- A full label roll stands on this turning part, which keeps the web's lower edge level.
- Roll: up to 300 diameter, 80 N. While it is being loaded, its weight may act 100 mm off the axis.
- Hub: 75 diameter passes through; a 100 diameter shoulder supports the part from below. The shoulder has three M3 threads on an 88 circle.
- Above the shoulder the roll's core has a 76.2 bore, so nothing may stand proud.
- Screw heads on levers lie underneath, 1.3 mm below the shoulder's face and up to 155 mm from the axis.
- A 280 diameter disc turns at the same height, its axis 321 mm away.
- Hands touch the rim at every roll change.
- Annual quantity: 60.

The neighbouring disc leaves a radius of 181. I take a diameter of 350, which clears it by 6 and still shows 25 of rim around a full roll.

Thickness follows from the screw heads underneath. With 80 N at 100 off the axis, a 100 wide strip of 3 mm aluminium, held at the shoulder's edge, sinks about 0.6 at the outermost head. That is well inside the 1.3 gap. Its stress is 80 x 50 / 150 = 27 MPa.

The centre hole is 75.4, so the hub centres the disc. The three M3 screws are countersunk, which leaves the face flat under the core.

It is laser-cut from 5052 sheet. The edges are deburred on both faces for the sake of hands, and the disc is powder coated.

CAD program (FreeCAD, mm):

```python
"""Supply disc."""

import math
import FreeCAD as App
import Part
from FreeCAD import Vector

CLEAR = {3: 3.4, 4: 4.5, 5: 5.5, 6: 6.6, 8: 9, 10: 11, 12: 13}


def ring(d, count, start=0):
    return [polar(d / 2, start + 360 * k / count) for k in range(count)]


def polar(r, angle):
    return r * math.cos(math.radians(angle)), r * math.sin(math.radians(angle))


SUPPLY_D = 350
DISC_T = 3
HUB_D = 75
DISC_BOLTS = ring(88, 3)


def drilled(shape, places, d, depth):
    return shape.cut([Part.makeCylinder(d / 2, depth, p - Vector(0, 0, depth)) for p in places])


def countersunk(shape, places, d, depth):
    """Clearance for an ISO 10642 screw."""
    shape = drilled(shape, places, CLEAR[d], depth)
    height = 0.62 * d
    return shape.cut([Part.makeCone(d / 2, 1.12 * d, height, p - Vector(0, 0, height)) for p in places])


disc = Part.makeCylinder(SUPPLY_D / 2, DISC_T)
disc = disc.cut(Part.makeCylinder((HUB_D + 0.4) / 2, DISC_T))
disc = countersunk(disc, [Vector(x, y, DISC_T) for x, y in DISC_BOLTS], 3, DISC_T)

result = disc
Part.show(result)
```
